A drone drops a packed life jacket, then its tow line, by drawing one pin. This part guides the pin, receives both eyes and holds the servo. It hangs under a flat roof, wet with salt spray. Yearly: 40.

Origin on the roof above the pack's middle; y runs along the pin, z down.

- Roof threads, M3: (0,-14), (-15.5,26), (0,78).
- Steel pin, 4.9 across, at z = 9.5. Shut, its tip is at y = -7, tapered over the last 1.5; it draws back 17.2.
- Jacket's hanger: 12 x 4, centred at y = 0. Its 6.5 eye lies 7 below its top. It is pushed up by hand, unseen.
- Line clip: 11 x 3 at y = 8, same eye height.
- Servo: body from y = 40.8 to 70.2; ears seat at x = -11, 2.2 tapping screws at y = 37.75 and 73.25, z = 9.5.
- Loads: 79 N on the hanger in a hard landing; 40 N on the clip.
- Room: z up to 20.

The pin must slide after weeks in salt air with no grease, so the bracket itself is the bearing. Acetal runs dry on steel and does not corrode, and at this number it is milled from the solid.

A 2.5 mm floor carries a guide block and two servo posts, all 16 deep. The pin's bore is reamed to 5, 0.1 over the pin. In a hard landing the hanger puts about 40 N on each side of its pocket. The shorter side holds 3.25 of full pin, so the pressure is 40 / (4.9 x 3.25) = 2.5 MPa, low for acetal.

Two pockets receive the hanger and the clip, with funnels of 2.5 and 1 at their mouths to guide a blind hand. The floor is also the stop: a hanger pushed against it has its eye centred on the pin, since 2.5 + 7 = 9.5. Once the pin has left the hanger, the 14 mm of bore behind the clip's pocket carries it.

CAD program (FreeCAD, mm):

```python
"""Release bracket. The pin crosses two funnelled pockets, the hanger's and then the line clip's; their floor stops a pack with both eyes in line with it.
Here z points up from the roof, so the brief's depths are negative; x and y are the brief's."""

import FreeCAD as App
import Part
from FreeCAD import Vector

PIN_BORE = 5
PIN_Z = -9.5
PIVOT_Y = 29.5
CRANK = 9
LINK = 23
CRANK_Y = PIVOT_Y + LINK + CRANK
SERVO_Y, SERVO_EARS, EAR_X = CRANK_Y - 6, 35.5, -11
BRACKET, BRACKET_T, BRACKET_H, BRACKET_R = (-20, 10, -19, 82), 2.5, 16, 3
BRACKET_BLOCKS = [(-10, 10, -9, 24), (-20, EAR_X, SERVO_Y - 22, SERVO_Y - 15.2), (-20, EAR_X, SERVO_Y + 15.2, SERVO_Y + 22)]  # the pin's guide, two servo posts
BRACKET_SCREWS = [(0, -14), (-15.5, 26), (0, 78)]
HANGER_W = 12
HANGER_T = 4
CLIP_W = 11
CLIP_T = 3
CLIP_Y = 8
POCKETS = [(0, HANGER_W + 1.6, HANGER_T + 0.5, 2.5), (CLIP_Y, CLIP_W + 2, CLIP_T + 0.5, 1)]  # y, length, width, funnel


def block(x0, x1, y0, y1, z0, z1):
    return Part.makeBox(abs(x1 - x0), abs(y1 - y0), abs(z1 - z0), Vector(min(x0, x1), min(y0, y1), min(z0, z1)))


def rounded(box, radius):
    """The box with its upright edges rounded."""
    return box.makeFillet(radius, [e for e in box.Edges if e.BoundBox.ZLength > 1])


def holes(places, way, d, depth):
    """Holes that start at each place and run along way."""
    return [Part.makeCylinder(d / 2, depth, place, way) for place in places]


SERVO_SCREWS = [Vector(EAR_X + 2, SERVO_Y + way * SERVO_EARS / 2, PIN_Z) for way in (1, -1)]

_, _, front, rear = BRACKET_BLOCKS[0]
part = rounded(block(*BRACKET, 0, -BRACKET_T), BRACKET_R)
part = part.multiFuse([block(*island, -BRACKET_T, -BRACKET_H) for island in BRACKET_BLOCKS]).removeSplitter()

for y, length, width, funnel in POCKETS:
    pocket = block(-length / 2, length / 2, y - width / 2, y + width / 2, -BRACKET_T, -BRACKET_H)
    part = part.cut(rounded(pocket, 1.5))
    mouth = [
        e for e in part.Edges
        if abs(e.CenterOfMass.z + BRACKET_H) < 0.01
        and abs(e.CenterOfMass.x) < length / 2 + 0.1
        and abs(e.CenterOfMass.y - y) < width / 2 + 0.1
    ]
    part = part.makeChamfer(funnel, mouth)

drills = holes([Vector(0, front, PIN_Z)], Vector(0, 1, 0), PIN_BORE, rear - front)
drills += holes(SERVO_SCREWS, Vector(-1, 0, 0), 1.7, 11)
drills += holes([Vector(x, y, 0) for x, y in BRACKET_SCREWS], Vector(0, 0, -1), 3.4, BRACKET_T)
for drill in drills:
    part = part.cut(drill)

result = part
Part.show(result)
```
